A hand knob on top of a mower's sealed housing sets the cutting height through this gear, which must turn a 16-tooth pinion of module 1 and 20° four and a half times as fast, 44 mm away, to the mower's right and 25° to the rear. At the middle cutting height, with the knob facing straight ahead, one of the pinion's teeth points at this gear's axis. Heights count from the bridge on which the gear rests: an 8 mm steel rod rises to 9 mm as its axle, the pinion's teeth lie from 4 to 10.5 mm, over a 25.5 mm boss of the bridge that rises to 4 mm, and the housing comes down to 11 mm, with a 14.3 mm bore from 12.5 to 17.1 mm for an 11 x 2 O-ring and an 11.6 mm hole above it. The knob sits above 21.5 mm, needs one fixed angular position and has room up to 34 mm, and to 34.6 mm over the middle 3.7 mm for the stub of a gate; it swings ±160° with up to 1 N m, outdoors above the seal and dry below, in 20,000 mowers a year.

Four and a half times 16 makes 72 teeth. At 1 N m the tooth force is 1 / 0.036 = 28 N, and over a 6 mm face that is about 11 MPa at the root. Unfilled PA6 carries it and runs on the steel rod without a bush. But it takes up moisture from the air and grows, outdoors by about 1 %. With teeth of full size when dry, that would add 0.36 mm to the pitch radius and take 0.26 mm of play from the flanks, which have only 0.2 mm. So I draw the gear dry, as it is moulded, with teeth 0.6 % smaller, of module 0.994. They reach module 1 at 50 % humidity; the growth beyond that takes only 0.1 mm, and about 0.1 mm of play is left.

I mould gear, neck and stalk as one piece, so the drive passes the seal without a joint. The 14 mm neck ends at 14.5 mm and carries the O-ring. The 11 mm stalk leaves it a gap of 1.65 mm, a squeeze of about 17 %. Higher up, one flat 4 mm off the axis lets the knob on in one position only.

Even walls keep the teeth true: the gear is hollowed from below to a 2.6 mm web and a rim of about the same, and the bore goes on up the stalk as a narrow core. The gate is at the stalk's tip, on the axis, so the melt reaches all teeth alike and the gear stays round.

The part in CadQuery (millimetres):

```python
"""Knob gear. Heights count from the ground under the mower; the bridge's top, on which the gear rests, is at 194.5.
The gear's axis is x = y = 0, with x to the mower's right and y ahead."""

import math
import cadquery as cq

DRAFT = 1.0
KNOB_AT = (0, 242)
WELL_Z = 211
CUT_HIGH = 65
DISC_AT = (0, 190)
CUP_TOP = 123
COLLAR_Z = CUT_HIGH + CUP_TOP
MODULE, PINION_TEETH, KNOB_TEETH, BACKLASH, GEAR_Z = 1, 16, 72, 0.2, (199, 205)
KNOB_MODULE = 0.994 * MODULE  # of this gear as moulded, dry; its PA6 grows to the full module at 50 % humidity
REACH = KNOB_AT[1] - DISC_AT[1]
LIFT_TURN = -2 * math.degrees(math.asin(MODULE * (PINION_TEETH + KNOB_TEETH) / 4 / REACH))  # seen from this gear, the pinion lies at half this angle from x, and a gap between two teeth faces it
ROD_D = 8
BRIDGE_Z = COLLAR_Z + 3.5
BRIDGE_T = 3
NECK_D, NECK_Z, STALK_D, STALK_FLAT = 14, WELL_Z - 2, 11, 4  # the O-ring lies on the neck; one flat on the stalk clocks the knob
KNOB_Z = WELL_Z + 2
KNOB_H = 18


def lean(height, degrees=DRAFT):
    """How far a drafted wall moves over that height."""
    return height * math.tan(math.radians(degrees))


def polar(radius, degrees):
    return radius * math.cos(math.radians(degrees)), radius * math.sin(math.radians(degrees))


def turned(profile):
    """An outline of (radius, z) revolved about the gear's axis."""
    return cq.Workplane("XZ").polyline(profile).close().revolve(360, (0, 0, 0), (0, 1, 0))


def peg(d, z0, z1, draft=DRAFT):
    """A round stub or core pin, d across at z0, that narrows toward z1."""
    return turned([(0, z0), (d / 2, z0), (d / 2 - lean(abs(z1 - z0), draft), z1), (0, z1)])


def gear(teeth, z0, z1, turn, module=MODULE):
    """Involute teeth of 20 degrees, with the root outside the base circle; the first points along turn."""
    pitch, press = module * teeth / 2, math.radians(20)
    base, root, tip = pitch * math.cos(press), pitch - 1.25 * module, pitch + module
    roll = lambda r: math.sqrt(max((r / base) ** 2 - 1, 0))
    half = lambda r: math.degrees((math.pi * module - BACKLASH) / (4 * pitch) + math.tan(press) - press - roll(r) + math.atan(roll(r)))
    radii = [root + (tip - root) * (k / 4) ** 1.5 for k in range(5)]
    outline = cq.Workplane("XY", origin=(0, 0, z0)).moveTo(*polar(root, turn - half(root)))
    for k in range(teeth):
        mid = turn + 360 * k / teeth
        outline = (
            outline
            .spline([polar(r, mid - half(r)) for r in radii[1:]], includeCurrent=True)
            .threePointArc(polar(tip, mid), polar(tip, mid + half(tip)))
            .spline([polar(r, mid + half(r)) for r in radii[-2::-1]], includeCurrent=True)
            .threePointArc(polar(root, mid + 180 / teeth), polar(root, mid + 360 / teeth - half(root)))
        )
    return outline.close().extrude(z1 - z0)


def stalk(z0):
    """The stalk of the knob's gear, from z0 up, with its flat."""
    top = KNOB_Z + KNOB_H - 2.5
    flat = (
        cq.Workplane("YZ")
        .polyline([(STALK_FLAT + 0.11, KNOB_Z + 4.5), (9, KNOB_Z + 4.5), (9, top), (STALK_FLAT, top)])
        .close()
        .extrude(9, both=True)
    )
    return peg(STALK_D, z0, top, 0.55).cut(flat)


(low, high), foot, rim = GEAR_Z, BRIDGE_Z + BRIDGE_T, KNOB_MODULE * KNOB_TEETH / 2 - 3.8
bore = turned([
    (0, foot),
    (ROD_D / 2 + 0.7, foot),
    (ROD_D / 2 + 0.13, foot + 0.6),
    (ROD_D / 2 + 0.04, high),
    (2.4, high + 2),
    (2.1, KNOB_Z + KNOB_H - 5),
    (0, KNOB_Z + KNOB_H - 5),
])
result = (
    gear(KNOB_TEETH, low, high, LIFT_TURN / 2 + 180 / KNOB_TEETH, KNOB_MODULE)
    .cut(peg(2 * rim, low - 1, high - 2.6, 2))
    .union(peg(NECK_D, high - 1, foot))
    .union(peg(NECK_D, high - 1, NECK_Z, 0.55))
    .union(stalk(NECK_Z))
    .cut(bore)
)
```
